Design the middle housing of an actuator: it joins the gear housing to the motor and carries the first stage's ring gear. Zero is the face that seats on the gear housing, rearward positive.

- Gear housing: 109.96 mm spigot with O-ring, -9 to 0; eight M4 threads at radius 50.75, 22.5 degrees plus steps of 45; a 3 mm pin at radius 50, 45 degrees, 4 proud.
- Motor: seats at 33, with a 109.96 spigot to 38.5 and an 84.84 boss forward to 29.2, both with O-rings. Four M4 screws at radius 46.5, 30 degrees plus steps of 90, reach in 9.2. It is clocked at radius 50, 45 degrees.
- Planets: three, 63 teeth, module 0.6, 20 degrees, shift -0.4, on radius 22.5, from 9.65 to 21.35. The ring has 138 teeth.
- An 83 mm nut turns inside, up to 8.5.

Ring torque is 22 N m, 54 in a stop. Outdoors, IP65; grease must be refillable. Outside at most 125 mm. 300 a year.

I cut the ring gear straight into the barrel, which saves a joint between teeth and registers. In a stop each planet pushes with 54 / 0.0414 / 3 = 435 N over 11.7 mm of tooth, which 42CrMo4 at 30 HRC takes without a hard case. That hardness can still be broached, so the teeth are the last cut and no quench distorts them.

The shape follows from the broach. The roots lie on 83.8 mm, so the bore is 85 on each side of the teeth; this also clears the nut and takes the motor's boss.

The barrel is turned from hollow bar to 114 mm outside. Both 110 mm registers are ground in one holding, so motor and gear share an axis. Thirty-degree ramps lead the O-rings in.

Eight M4 screws go in from the motor side, their heads sunk below the seat, and the motor covers them. A plugged M8 × 1 port in the side takes grease. Black zinc covers the outside.

The part in CadQuery (millimetres):

```python
"""Barrel. Its z = 0 lies 9 mm in front of the brief's zero, and z runs rearward.

Names that begin with Z_ are stations along the whole actuator: 70 is this part's z = 0, and 79 is the brief's zero.
"""

import math
import cadquery as cq

EDGE = 0.5  # the ring's teeth stop this far short of each end of the planets' window
BREAK = 0.3  # broken edge
RAMP_L, RAMP_ANGLE = 1.2, 30  # lead-in of every bore that an O-ring enters
SEAM = 0.1  # gap at the lip of a spigot joint, so that the screwed faces seat
COARSE = {3: 0.5, 4: 0.7, 6: 1}  # pitches of ISO metric threads
RAMP_D = 2 * RAMP_L * math.tan(math.radians(RAMP_ANGLE))
BARREL_D, Z_BARREL = 114, 70
Z_FRONT_RING = 117.5
MODULE, RING_TEETH, SHIFT, THINNING, RING_BORE = 0.6, 138, 0.4, 0.02, 81.5
PRESSURE_ANGLE = 20
Z_WINDOW_1 = 88
Z_WINDOW_1_END = 101
RING_1_CLEAR_D = 85  # lets the broach through
GEAR_SPIGOT_D = 110
Z_HOUSING_END = 79
Z_FRONT_PLATE = 112
M4_CLEAR = 4.5
M4_COUNTERBORE = 7.5
MOTOR_THREAD_DEPTH = 11
BARREL_SCREW_R, BARREL_SCREWS, Z_BARREL_SCREW = 50.75, [22.5 + 45 * k for k in range(8)], 107.5
TIE_R = 46.5
MOTOR_SCREWS = [30 + 90 * k for k in range(4)]
DOWEL, DOWEL_R, DOWEL_ANGLE, DOWEL_SET = (3, 10), 50, 45, 6  # ISO 8752, one at each end of the barrel
DOWEL_CLEAR, DOWEL_ROOM = 3.2, 5  # the hole that a dowel clocks
PLUG_ANGLE = 270
Z_PLUG = 104.7
PLUG_SEAT_R = 52.7
PLUG_SEAT_D = 12.5
PLUG_THREAD = 8


def ramp(bore, z, front):
    """The lead-in for an O-ring, at the front or the rear mouth of a bore."""
    return [(bore + RAMP_D, z), (bore, z + RAMP_L)] if front else [(bore, z - RAMP_L), (bore + RAMP_D, z)]


TRACK_1 = (Z_WINDOW_1 + EDGE, Z_WINDOW_1_END - EDGE)
BARREL_OUTSIDE = [(BARREL_D, Z_BARREL + SEAM), (BARREL_D, Z_FRONT_RING - SEAM)]
BARREL_INSIDE = [
    *ramp(GEAR_SPIGOT_D, Z_BARREL + SEAM, True), (GEAR_SPIGOT_D, Z_HOUSING_END),
    (RING_1_CLEAR_D + 2 * BREAK, Z_HOUSING_END), (RING_1_CLEAR_D, Z_HOUSING_END + BREAK), (RING_1_CLEAR_D, TRACK_1[0]),
    *[(RING_BORE, z) for z in TRACK_1], (RING_1_CLEAR_D, TRACK_1[1]), *ramp(RING_1_CLEAR_D, Z_FRONT_PLATE, False), (GEAR_SPIGOT_D, Z_FRONT_PLATE),
    *ramp(GEAR_SPIGOT_D, Z_FRONT_RING - SEAM, False),
]


def half_section(outline, origin=0):
    """The half section of a turned piece whose own zero lies at the station origin."""
    return cq.Workplane("XZ").polyline([(d / 2, z - origin) for d, z in outline]).close()


def polar(r, angle):
    return r * math.cos(math.radians(angle)), r * math.sin(math.radians(angle))


def spots(r, angles):
    """Places for holes in a face."""
    return [polar(r, a) for a in angles]


def radial(r, angle, z):
    """A plane on the outside, with its normal pointing away from the axis."""
    return cq.Plane(origin=(*polar(r, angle), z), xDir=(0, 0, -1), normal=(*polar(1, angle), 0))


def drilled_depth(d, depth):
    return depth + 2 * COARSE[d]


def flank(module, teeth, shift, thinning, r0, r1, count=7):
    """(radius, angle from the tooth's middle) along an involute flank."""
    alpha, pitch_d = math.radians(PRESSURE_ANGLE), module * teeth
    base_r = pitch_d / 2 * math.cos(alpha)
    at_base = (module * (math.pi / 2 + 2 * shift * math.tan(alpha)) - thinning) / pitch_d + math.tan(alpha) - alpha
    roll = [math.sqrt(max((r / base_r) ** 2 - 1, 0)) for r in (r0, r1)]
    rolls = [roll[0] + (roll[1] - roll[0]) * k / (count - 1) for k in range(count)]
    return [(base_r * math.hypot(1, t), math.degrees(at_base - t + math.atan(t))) for t in rolls]


def ring_flank(count):
    """One side of a gap of the ring gear, from inside its bore to the root."""
    root_r = MODULE * (RING_TEETH / 2 + 1.25 - SHIFT)
    return flank(MODULE, RING_TEETH, -SHIFT, -THINNING, RING_BORE / 2 - 0.1, root_r, count)


def ring_gaps(z, length):
    """What is cut out of the ring gear."""
    left, right = ([polar(r, way * a) for r, a in ring_flank(3)] for way in (1, -1))
    gap = (
        cq.Workplane("XY", origin=(0, 0, z))
        .moveTo(*left[0])
        .threePointArc(left[1], left[2])
        .lineTo(*right[2])
        .threePointArc(right[1], right[0])
        .close()
        .extrude(length)
        .val()
    )
    return cq.Workplane("XY").polarArray(0, 0, 360, RING_TEETH).eachpoint(lambda loc: gap.moved(loc))


front_plate_seat = cq.Workplane("XY", origin=(0, 0, Z_FRONT_PLATE - Z_BARREL))
housing_seat = cq.Workplane("XY", origin=(0, 0, Z_HOUSING_END - Z_BARREL))

barrel = (
    half_section(BARREL_OUTSIDE + BARREL_INSIDE[::-1], Z_BARREL)
    .revolve(360, (0, 0, 0), (0, 1, 0))
    .copyWorkplane(front_plate_seat)
    .pushPoints(spots(BARREL_SCREW_R, BARREL_SCREWS))
    .cboreHole(M4_CLEAR, M4_COUNTERBORE, Z_FRONT_PLATE - Z_BARREL_SCREW, Z_FRONT_PLATE - Z_HOUSING_END)
    .copyWorkplane(front_plate_seat)
    .pushPoints(spots(TIE_R, MOTOR_SCREWS))
    .cboreHole(4 - COARSE[4], 4, MOTOR_THREAD_DEPTH, drilled_depth(4, MOTOR_THREAD_DEPTH))
    .copyWorkplane(front_plate_seat)
    .pushPoints(spots(DOWEL_R, [DOWEL_ANGLE]))
    .hole(DOWEL[0], DOWEL_SET)
    .copyWorkplane(housing_seat)
    .pushPoints(spots(DOWEL_R, [DOWEL_ANGLE]))
    .circle(DOWEL_CLEAR / 2)
    .cutBlind(DOWEL_ROOM)
    .copyWorkplane(cq.Workplane(radial(BARREL_D / 2, PLUG_ANGLE, Z_PLUG - Z_BARREL)))  # grease port
    .pushPoints([(0, 0)])
    .cboreHole(PLUG_THREAD, PLUG_SEAT_D, BARREL_D / 2 - PLUG_SEAT_R, (BARREL_D - RING_BORE) / 2)
    .cut(ring_gaps(TRACK_1[0] - Z_BARREL, TRACK_1[1] - TRACK_1[0]))
)

result = barrel
```
